This is the visible rim round the top of a pool robot. It hides the joint of tub and deck and keeps the lid's button in. Coordinates lie in the sloping top: u forward, y across, w outward.

- Tub lip at w −3.5: u −184.5 to 190.5, y ±174.5, corner radius 55, ends bowed to radius 760.
- Deck: top at w 8, edge 5.2 mm inside that outline at the middle of sides and ends, corner radius 57, ends bowed to radius 497. Ten slots, 11 mm wide, at u −67, 45, 90 on y ±146, and at u 157 and −151 on y ±85; edges to catch on at w −2.
- Lid and rear cover start 29.4 mm inside the outline; the lid swings up.
- Six cover ears on the deck, 16 wide and 4.4 high, screw heads to w 13.2: (−101, ±153), (−35, ±153), (−162, ±50).
- Button: 16 x 49 mm, round ends, centre u 175. Its tabs reach y ±27 and push up with 8.5 N; stop them at w 13.6.
- No visible fasteners; sun, chlorine, bare hands.
- 30,000 yearly.

Sun and appearance point to ASA, moulded in one piece with a 2.3 mm skin.

The section is a channel open downward. Its outer wall rises from 0.1 mm above the tub's lip and rounds over to a flat band at w 16. The inner wall drops to the deck. The opening lies 28.35 mm inside the outline, about 1 mm clear of lid and cover. Notches in the inner wall pass the cover's ears, so the frame hides their screws.

At the four corners the skin slopes in faster. A plain skin would take about 3.5 mm horizontally at w 8, where the deck's edge leaves 3.1 mm, and run about 0.4 mm into it. The inside of the skin is therefore relieved there, 0.2 mm clear of the deck's edge and up to w 8.1. This takes 3.5 − 2.9 = 0.6 mm horizontally, about 0.5 mm of the sloping skin's thickness, and leaves it about 1.8 mm thick at the corners.

Ten snap hooks catch 10 mm below the deck's top. Each is 10 mm wide and 1.6 mm thick with a barb of 0.8 mm. Snapping in strains it by at most 1.5 × 1.6 × 0.8 / 10² = 1.9%, acceptable for a joint that is seldom opened. The barbs are ramped, so a firm pull frees the frame.

A bezel surrounds the button with 0.45 mm of clearance, and its underside stops the tabs.

The part in CadQuery (millimetres):

```python
"""Top frame."""

import math
import cadquery as cq

DRAFT = 0.8
SKIN = 2.3  # wall of the frame
HOOK_W = 10
HOOK_T = 1.6
BARB = 0.8
BARB_RAMP = 0.6


def polar(centre, r, degrees):
    return (centre[0] + r * math.cos(math.radians(degrees)), centre[1] + r * math.sin(math.radians(degrees)))


SEAM_W = -3.5
PLAN = (-184.5, 190.5, 174.5, 55, 760)  # rear, front, half width, corner radius, radius of the bowed ends
DECK_W, DECK_INSET, DECK_SKIRT = 8, 3, -2  # the deck's top, how far its edge lies inside the frame's outside there, and its lower end
FRAME_H, FRAME_BAND, FRAME_GATE = 16, 28.5, (8, 1.6)
SHOULDER = [(SEAM_W + 0.1, 0, 55, 760), (3, 0.6, 57, 620), (8, 2.2, 60, 500), (12, 5.6, 58, 440), (14.8, 10, 53, 420), (16, 16, 44, 420)]  # height, inset, corner and bow radius
FRAME_HOOK_U, FRAME_HOOK_Y, FRAME_CATCH_W = (-67, 45, 90), 85, -2
BUTTON_U = 175
BUTTON = (16, 49)
COVER_SCREWS = [(u, s * 153) for u in (-101, -35) for s in (-1, 1)] + [(-162, s * 50) for s in (-1, 1)]
EAR_W, EAR_H = 16, 4.4


def tan(degrees):
    return math.tan(math.radians(degrees))


def centred(x, y, size):
    """Outline function of a rectangle."""
    return lambda inset: cq.Workplane(origin=(x, y, 0)).rect(size[0] - 2 * inset, size[1] - 2 * inset).val()


def bowed(sizes, inset=0.0):
    """Outline from above: straight sides, bowed ends and round corners."""
    rear, front, half, r, bow = sizes[0] + inset, sizes[1] - inset, sizes[2] - inset, sizes[3] - inset, sizes[4] - inset
    a = math.degrees(math.asin((half - r) / (bow - r)))
    outline = cq.Workplane()
    for tip, way in ((front, 0), (rear, 180)):
        centre = polar((tip, 0), -bow, way)
        first, second = polar(centre, bow - r, way - a), polar(centre, bow - r, way + a)
        start = polar(first, r, way - 90)
        outline = outline.moveTo(*start) if way == 0 else outline.lineTo(*start)
        outline = (
            outline
            .threePointArc(polar(first, r, way - 45 - a / 2), polar(first, r, way - a))
            .threePointArc(polar(centre, bow, way), polar(centre, bow, way + a))
            .threePointArc(polar(second, r, way + 45 + a / 2), polar(second, r, way + 90))
        )
    return outline.close().val()


def prism(outline, z0, z1, inset=0.0, draft=DRAFT):
    """Drafted extrusion of an outline function: full size at z0, smaller toward z1."""
    start = outline(inset).moved(cq.Location((0, 0, z0)))
    end = outline(inset + abs(z1 - z0) * tan(draft)).moved(cq.Location((0, 0, z1)))
    return cq.Workplane(obj=cq.Solid.makeLoft([start, end], True))


def hook(length):
    """Snap hook that hangs from z = 0; its barb points to +y and catches at z = -length, on a ramp that lets go under a firm pull."""
    lean = tan(DRAFT)
    profile = [(-HOOK_T, 1), (-HOOK_T + 0.2 + length * lean, -length - 3.5), (0.1, -length - 3.5), (BARB + length * lean, -length - BARB_RAMP - 0.3),
               (BARB + length * lean, -length - BARB_RAMP + 0.1), (length * lean, 0.1 - length), (-lean, 1)]
    blade = cq.Workplane("YZ", origin=(-HOOK_W, 0, 0)).polyline(profile).close().extrude(2 * HOOK_W)
    return blade.intersect(prism(centred(0, 0, (HOOK_W, 12)), 1, -length - 4))


def plan(inset):
    return bowed(PLAN, inset)


def shoulder_row(row, more=0.0):
    _, inset, corner, bow = row
    return bowed((*PLAN[:3], corner + inset, bow + inset), inset + more)


def deck_edge(inset):
    return shoulder_row(SHOULDER[2], inset)


def frame_hooks():
    """Places of the frame's hooks on its inner edge, their barbs pointing inward."""
    half, bow = PLAN[2] - FRAME_BAND + 0.1, PLAN[4] - FRAME_BAND + 0.1
    angle = math.degrees(math.asin(FRAME_HOOK_Y / bow))
    places = [cq.Location((u, s * half, 0), (0, 0, 1), 90 + 90 * s) for u in FRAME_HOOK_U for s in (-1, 1)]
    for centre, way in ((PLAN[1] - PLAN[4], 0), (PLAN[0] + PLAN[4], 180)):
        places += [cq.Location((*polar((centre, 0), bow, way + s * angle), 0), (0, 0, 1), way + s * angle + 90) for s in (-1, 1)]
    return places


def cover_ears():
    """Places of the rear cover's ears, x pointing outward."""
    return [cq.Location((u, y, 0), (0, 0, 1), math.copysign(90, y) if abs(y) > 100 else 180) for u, y in COVER_SCREWS]


def button_outline(inset):
    r, reach = BUTTON[0] / 2 - inset, (BUTTON[1] - BUTTON[0]) / 2
    upper, lower = (BUTTON_U, reach), (BUTTON_U, -reach)
    return (
        cq.Workplane()
        .moveTo(BUTTON_U + r, -reach)
        .lineTo(BUTTON_U + r, reach)
        .threePointArc(polar(upper, r, 45), (BUTTON_U, reach + r))
        .threePointArc(polar(upper, r, 135), (BUTTON_U - r, reach))
        .lineTo(BUTTON_U - r, -reach)
        .threePointArc(polar(lower, r, 225), (BUTTON_U, -reach - r))
        .threePointArc(polar(lower, r, 315), (BUTTON_U + r, -reach))
        .close()
        .val()
    )


def shoulder(wall=0.0):
    """The frame's rounded outside, which falls away at the corners, or with wall the room under it."""
    lean = [math.radians(a) for a in (0, 14, 32, 52, 72, 90)]
    rows = [shoulder_row(row, wall * math.cos(a)).moved(cq.Location((0, 0, row[0] - wall * math.sin(a)))) for row, a in zip(SHOULDER, lean)]
    return cq.Workplane(obj=cq.Solid.makeLoft(rows))


def make_top_frame():
    frame = shoulder().cut(shoulder(SKIN).cut(prism(plan, FRAME_H, DECK_W, FRAME_BAND - SKIN)))

    # relief for the deck's edge, which cuts the skin only at the corners
    frame = frame.cut(prism(deck_edge, DECK_SKIRT, DECK_W + 0.1, DECK_INSET - 0.2).cut(prism(plan, DECK_SKIRT - 1, DECK_W + 1, 20)))

    frame = frame.cut(prism(plan, FRAME_H, DECK_W, FRAME_BAND - 0.15))
    frame = frame.newObject(frame.faces(">Z").val().innerWires()[0].Edges()).fillet(1)

    # bezel of the button
    front = cq.Workplane(origin=(BUTTON_U + 2, -40, 0)).box(200 - BUTTON_U - 2, 80, 20, centered=False)
    frame = frame.union(prism(button_outline, FRAME_H - 2.4, FRAME_H + 0.4, -2.6, 20))
    frame = frame.union(prism(button_outline, FRAME_H - 2.4, FRAME_H - 4.5, -2.6, 3).intersect(front))

    # lands of the gates
    for s in (-1, 1):
        frame = frame.union(prism(centred(0, s * (PLAN[2] - 0.5), (FRAME_GATE[0] + 1, 1)), SHOULDER[0][0], SHOULDER[0][0] + FRAME_GATE[1]))

    frame = frame.cut(prism(button_outline, FRAME_H + 1, DECK_W, -0.45))
    ear_way = prism(centred(-7, 0, (14, EAR_W + 1.8)), DECK_W, DECK_W + EAR_H + 0.3, draft=4).val()
    for place in cover_ears():
        frame = frame.cut(cq.Workplane(obj=ear_way.moved(place)))

    snap = hook(DECK_W - FRAME_CATCH_W + 0.05).val()
    for place in frame_hooks():
        frame = frame.union(cq.Workplane(obj=snap.moved(place * cq.Location((0, 0, DECK_W)))))
    return frame


result = make_top_frame()
```
